This part is the tread of a lunar rover's wheel, 122 mm wide. Inside, seven spokes end at a radius of 111.5 mm and are welded to it near both edges. Outside, fourteen evenly spaced blades, 2 mm thick, are welded on; each has two tabs 10 mm long, centred 42 mm either side of the tread's middle. Every second blade stands over a spoke. In ground tests a wheel may carry 165 N and turn with 10 N m. Mass counts, and the ground is loose, abrasive dust in vacuum. Eight are needed a year.

Eight rims a year justify no tool, so I cut a flat strip by laser, roll it and weld the seam. 5052-H32 rolls and welds well; the finished wheel is anodised as a whole. At 1.5 mm thick the outside diameter is 226 mm, and the strip about 705 mm long.

All openings are cut while the strip is flat. Twenty-eight slots of 10.2 × 2.2 mm take the blades' tabs with 0.1 mm of play on each side, so the blades place themselves for welding.

Midway between the blades lie two rows of windows, 44 × 14 mm with round ends. The 28 of them take about 65 g out of a 346 g strip. They leave about 36 mm of metal under every blade, and an unbroken band down the middle and along both edges, where the spokes are welded. Dust can pass through the windows in both directions, which I accept.

CAD program (CadQuery, mm):

```python
"""Rim."""

import cadquery as cq

SIDES = (-1, 1)


def pair(point):
    return [(side * point[0], point[1]) for side in SIDES]


WHEEL_W = 122
RIM_D, RIM_T, BLADE_T = 226, 1.5, 2
GROUSERS = 14
STEP = 360 / GROUSERS
SLOT_L, SLOT_W, SLOT_ROW = 44, 14, 27
TAB_L, TAB_ROW, TAB_PLAY = 10, 42, 0.2

rim = (
    cq.Workplane("XY", origin=(0, 0, -WHEEL_W / 2))
    .circle(RIM_D / 2)
    .circle(RIM_D / 2 - RIM_T)
    .extrude(WHEEL_W)
)

windows = (
    cq.Workplane(cq.Plane(origin=(RIM_D / 2 - 3 * RIM_T, 0, 0), xDir=(0, 0, 1), normal=(1, 0, 0)))
    .pushPoints(pair((SLOT_ROW, 0)))
    .slot2D(SLOT_L, SLOT_W)
    .extrude(4 * RIM_T)
)
for k in range(GROUSERS):
    rim = rim.cut(windows.rotate((0, 0, 0), (0, 0, 1), STEP / 2 + k * STEP))

for z in (TAB_ROW, -TAB_ROW):
    tabs = (
        cq.Workplane("XY", origin=(0, 0, z))
        .polarArray(RIM_D / 2, 0, 360, GROUSERS)
        .rect(4 * RIM_T, BLADE_T + TAB_PLAY)
        .extrude((TAB_L + TAB_PLAY) / 2, both=True)
    )
    rim = rim.cut(tabs)  # slots for the grousers' tabs

result = rim
```
